Please design the piece that keeps a filter disc in place inside a threaded aluminium stud. Depths count from the stud's end.

The stud has a 7.6 mm counterbore down to 0.4 mm, a 45 degree lead-in to 0.7 mm, a 7 mm H7 seat to 3.5 mm, and a 6.8 mm nest to its floor at 4 mm. A 5.5 mm bore continues below. The seat is anodised after reaming, and the wall round it is only 0.75 mm at the thread root. The disc lies on the floor: woven wire, 6.5 mm across, 0.3 mm thick, 37% open.

Air flows up through the disc at up to 90 kPa of vacuum. The openings left free must equal at least a 2.5 mm bore, and no air may pass round the disc. Nothing may stand proud of the stud. A clogged disc must come out with a drift from below. We need 50,000 a year.

A blocked disc pushes this piece outward with at most 38.5 mm² x 0.09 MPa = 3.5 N, so a light press fit is enough and no thread or glue is needed. I turn it from C360 brass in one chucking and nickel plate it.

The outside is 7.015 mm, with a 15 degree lead 1 mm long. More interference would overload the thin stud. The length is 3.7 mm, which with the disc fills the 4 mm depth. The 7.5 mm flange is 0.25 mm thick in a 0.4 mm counterbore, so it ends flush without touching the lead-in below, and the foot does the clamping.

The bore is 6 mm, turned in at the foot to 4.5 mm. Of its 15.9 mm², 37% is open: 5.9 mm², equal to a 2.7 mm bore. The foot also stands 0.5 mm inside the stud's 5.5 mm bore all round, so a drift bears on backed cloth and drives both out.

The model, in build123d:

```python
"""Filter sleeve. Turned bush: its flange lies flush in the stud's end, its foot clamps the rim of the mesh.

Heights count up from the foot, which lies 3.7 below the stud's end.
"""

import math
from build123d import *

SLEEVE_FLANGE_D = 7.5
SLEEVE_BORE = 6
SLEEVE_FLANGE_T = 0.25
SLEEVE_H = 3.7
SLEEVE_FOOT_T = 0.5
SLEEVE_FOOT_BORE = 4.5  # leaves a ledge of 0.5 inside the stud's 5.5 bore, which backs the mesh's rim against a drift
SLEEVE_LEAD = 1
SLEEVE_LEAD_ANGLE = 15
SLEEVE_PRESS = 0.015  # +-0.007; with the H7 seat and 0.016 of coats it is 0.009 to 0.038 tight, and stays elastic
SEAT_D = 7  # reamed H7

outer, flange, under_flange = (SEAT_D + SLEEVE_PRESS) / 2, SLEEVE_FLANGE_D / 2, SLEEVE_H - SLEEVE_FLANGE_T
nose = outer - SLEEVE_LEAD * math.tan(math.radians(SLEEVE_LEAD_ANGLE))
with BuildPart() as sleeve:
    with BuildSketch(Plane.XZ):
        Polygon((SLEEVE_FOOT_BORE / 2, 0), (nose, 0), (outer, SLEEVE_LEAD), (outer, under_flange),
                (flange, under_flange), (flange, SLEEVE_H), (SLEEVE_FOOT_BORE / 2, SLEEVE_H), align=None)
    revolve(axis=Axis.Z)
    with Locations((0, 0, SLEEVE_H)):
        Hole(SLEEVE_BORE / 2, SLEEVE_H - SLEEVE_FOOT_T)

result = sleeve.part
```
